When a robot vacuum is parked, its dock sucks the dust bin empty through the robot's rear. This part is the passage inside the robot, over the mop.

Datum: robot centre, floor, rear +y. The passage's axis is x=−46, z=73. At the bin end, a silicone flap carries a sealing bead of 33 mm mean diameter, whose crest stands free at y=34.4 on the axis; it leans with the bin's wall, from 34.3 at the bottom to 34.6 at the top. At the rear the dock's soft spigot enters to y=156: 24.8 across at its tip, growing to 28.7 at y=162. It may arrive 4.5 off centre and must seal. The body shell has a 35 mm hole there, at y=173.

Fix to two bosses with tops at z=73, for 2.9 screws: (−22,40.5) and (−70,148). Between y=50 and 160 you have x=−75 to −26 and z=50 to 100, except for the rear boss's arm, which crosses below at y=143 to 153 and reaches z=56.4 with its screw head, a 4 mm hose that rises at (−72,140), and hoses and a lead that cross above z=91. Hair, grit and fluff pass at speed. Quantity: 60,000 a year.

Hair catches on steps and folds, so I make one straight, smooth tube instead of a corrugated hose. ABS is stiff enough, with a 1.9 wall. The tool parts along the axis, with a long core from the bin end and a short one from the rear.

The long core needs draft. The bore starts at 31 and narrows to 28.3 at y=162, and I use that: the spigot is 28.7 there, so its soft wall is squeezed about 0.2 a side and seals. Behind, a funnel opens to 34 at y=167. With a tip of 24.8, that catches a spigot 4.6 off centre.

The front end stops at y=34.1, so its face presses the flap's leaning bead by 0.3 at axis height, 0.2 at the bottom and 0.5 at the top. The end ring, 31 to 34.8, lies squarely under the bead. Two ears at axis height, one near each end on opposite sides, reach the bosses and stop the tube turning when the dock pushes.

CAD program (CadQuery, mm):

```python
"""Dust duct."""

import math
import cadquery as cq

DRAFT = 0.6  # degrees; the tube tapers by this much a side, inside and outside
WALL = 2.5
CLEAR_D = 3.2
DUCT_X, DUCT_Z, DUCT_Y, DUCT_BORE, DUCT_MOUTH, DUCT_SCREWS = -46, 73, (34.1, 167), 31, 34, [(-22, 40.5), (-70, 148)]


def lean(height, draft=DRAFT):
    """What a drafted wall loses over that height."""
    return abs(height) * math.tan(math.radians(draft))


def ear(x, y, d=8):
    """Screw ear, running from its screw halfway to the duct's axis."""
    root = (x + DUCT_X) / 2
    return (
        cq.Workplane("XY", origin=((x + root) / 2, y, DUCT_Z))
        .slot2D(abs(x - root) + d, d)
        .extrude(WALL)
    )


def turned(profile):
    """A solid of revolution about the duct's axis, from (y, radius) corners."""
    return (
        cq.Workplane("YZ", origin=(DUCT_X, 0, DUCT_Z))
        .polyline(profile)
        .close()
        .revolve(360, (0, 0, 0), (1, 0, 0))
    )


DUCT_THROAT = DUCT_Y[1] - 5


def duct_bore():
    """The long bore, and the funnel that leads the dock's spigot in."""
    throat = DUCT_BORE / 2 - lean(DUCT_THROAT - DUCT_Y[0])
    return turned([
        (DUCT_Y[0], 0),
        (DUCT_Y[0], DUCT_BORE / 2),
        (DUCT_THROAT, throat),
        (DUCT_Y[1], DUCT_MOUTH / 2),
        (DUCT_Y[1] + 1, DUCT_MOUTH / 2),
        (DUCT_Y[1] + 1, 0),
    ])


tube_r = (DUCT_BORE + 3.8) / 2
tube = turned([
    (DUCT_Y[0], 0),
    (DUCT_Y[0], tube_r),
    (DUCT_Y[1], tube_r - lean(DUCT_Y[1] - DUCT_Y[0])),
    (DUCT_Y[1], 0),
])
collar = turned([
    (DUCT_THROAT - 1, 0),
    (DUCT_THROAT - 1, DUCT_BORE / 2),
    (DUCT_Y[1], DUCT_MOUTH / 2 + 1.8),
    (DUCT_Y[1], 0),
])
screw_holes = (
    cq.Workplane("XY", origin=(0, 0, DUCT_Z))
    .pushPoints(DUCT_SCREWS)
    .circle(CLEAR_D / 2)
    .extrude(WALL)
)

part = tube.union(collar)
for place in DUCT_SCREWS:
    part = part.union(ear(*place))

result = part.cut(screw_holes).cut(duct_bore())
```
